- Carries the suction nozzle of a screwdriving head and lets it yield 12 mm upward on contact. 120 a year.
- Datum: centre of a guide block's front face; heights up, depths forward.
- Guide block: 27 mm wide, M3 threads on a 20 x 20 mm square, 3.5 mm deep.
- A screwdriver slide rides in front on the same rail. Its underside is at −18 mm at rest. Behind it is a recess 32 mm wide and 7.5 mm deep, up to +36 mm.
- Two sprung 5 mm posts hang from that slide, 27 mm each side, 5 mm forward. Springs press down at −63 mm; the posts' heads hold from below at −73 mm.
- Nozzle holder: 24 mm wide, 10 mm high, centred at −96 mm, its rear face 10 mm forward, with M3 threads at ±6 mm.
- At the end of the yield the slide may press with 120 N.

The guide block sits behind the screwdriver slide, so part of this piece must pass through the recess while the rest carries the nozzle in front. It is one cross-shaped plate of 6061, 10 mm thick and milled in three set-ups.

The upper stem is thinned to 7 mm and is 30 mm wide, which leaves 0.5 mm in depth and 1 mm each side in the recess. Four countersunk M3 screws hold it to the block without standing proud.

The step where the stem begins lies at −30 mm, 12 mm below the slide, and so ends the yield without a separate stop. Cross arms 10 mm high take the posts in 5.5 mm holes. The tail drops to the nozzle holder, whose screws are sunk from behind.

The part in FreeCAD (millimetres):

```python
"""Nozzle slide. The brief's datum, the centre of the guide block's front face, lies at (0, -13, 66); z is up and forward is -y."""

import FreeCAD as App
import Part
from FreeCAD import Vector

UP = Vector(0, 0, 1)
BACK = Vector(0, 1, 0)
FRONT = Vector(0, -1, 0)
CLEAR = {3: 3.4, 4: 4.5, 5: 5.5, 6: 6.6, 8: 9}
SINK = {3: 6.2, 4: 7.6, 5: 9.5, 6: 11}
HEADS = {
    "Countersunk": {3: (6.72, 1.86, 2), 4: (8.96, 2.48, 2.5), 5: (11.2, 3.1, 3), 6: (13.44, 3.72, 4)},
}
GUIDE_12_HEIGHT = 13
GUIDE_12_HOLES = 20
NOZZLE_BLOCK = 66
SLIDE_Y = (-23, -GUIDE_12_HEIGHT)
SLIDE_Z = (48, 156)
CLAMP_Z = (100, 120)
FLOAT = 12
FLOAT_X = 27
BAR_Z = (-7, 3)
STEM_T = 7
HOLDER_Z = (-35, -25)


def pair(v, about=0):
    return about - v, about + v


def grid(xs, ys, zs):
    """Every point from the given coordinates; a single number stands for a list of one."""
    xs, ys, zs = [v if hasattr(v, "__iter__") else [v] for v in (xs, ys, zs)]
    return [Vector(x, y, z) for x in xs for y in ys for z in zs]


def mid(span):
    return (span[0] + span[-1]) / 2


def mirrored(half):
    """A closed outline, anticlockwise, from its right half."""
    return [*half, *[(-a, *rest) for a, *rest in reversed(half)]]


def pocket(shape, x, y, z):
    return shape.cut(Part.makeBox(x[1] - x[0], y[1] - y[0], z[1] - z[0], Vector(x[0], y[0], z[0])))


def holes(shape, points, out, d, depth):
    return shape.cut([Part.makeCylinder(d / 2, depth, p, out * -1) for p in points])


def counterbored(shape, points, out, size, depth, sink):
    shape = holes(shape, points, out, CLEAR[size], depth)
    return holes(shape, points, out, SINK[size], sink)


def countersunk(shape, points, out, size, depth):
    d, rim = CLEAR[size], HEADS["Countersunk"][size][0]
    shape = holes(shape, points, out, d, depth)
    return shape.cut([Part.makeCone(rim / 2, d / 2, (rim - d) / 2, p, out * -1) for p in points])


def plate(points, y):
    """A polygon in x and z, extruded over the span y; a third number at a corner rounds it."""
    corners = [Vector(p[0], y[1], p[1]) for p in points]
    shape = Part.Face(Part.makePolygon(corners + corners[:1])).extrude(Vector(0, y[0] - y[1], 0))
    for radius in sorted({p[2] for p in points if len(p) == 3}):
        centres = [Vector(p[0], mid(y), p[1]) for p in points if len(p) == 3 and p[2] == radius]
        edges = [e for e in shape.Edges if any(e.CenterOfMass.distanceToPoint(c) < 0.001 for c in centres)]
        shape = shape.makeFillet(radius, edges)
    return shape


def tool_block_screws(y, z):
    return grid(pair(GUIDE_12_HOLES / 2), y, pair(GUIDE_12_HOLES / 2, z))


def holder_screws(y):
    return grid(pair(6), y, mid(HOLDER_Z))


def float_posts(z):
    return grid(pair(FLOAT_X), mid(SLIDE_Y), z)


front, back = SLIDE_Y
half = [(12, HOLDER_Z[0]), (12, BAR_Z[0], 5.5), (39, BAR_Z[0]), (39, BAR_Z[1]), (15, BAR_Z[1], 5.5), (15, NOZZLE_BLOCK + 17, 3)]
slide = plate(mirrored(half), SLIDE_Y)
slide = pocket(slide, pair(20), (front, back - STEM_T), (SLIDE_Z[0] - FLOAT, CLAMP_Z[0]))  # its step ends the float
slide = countersunk(slide, tool_block_screws(back - STEM_T, NOZZLE_BLOCK), FRONT, 3, STEM_T)
slide = holes(slide, float_posts(BAR_Z[1]), UP, CLEAR[5], BAR_Z[1] - BAR_Z[0])
slide = counterbored(slide, holder_screws(back), BACK, 3, back - front, 4.5)

result = slide
Part.show(result)
```
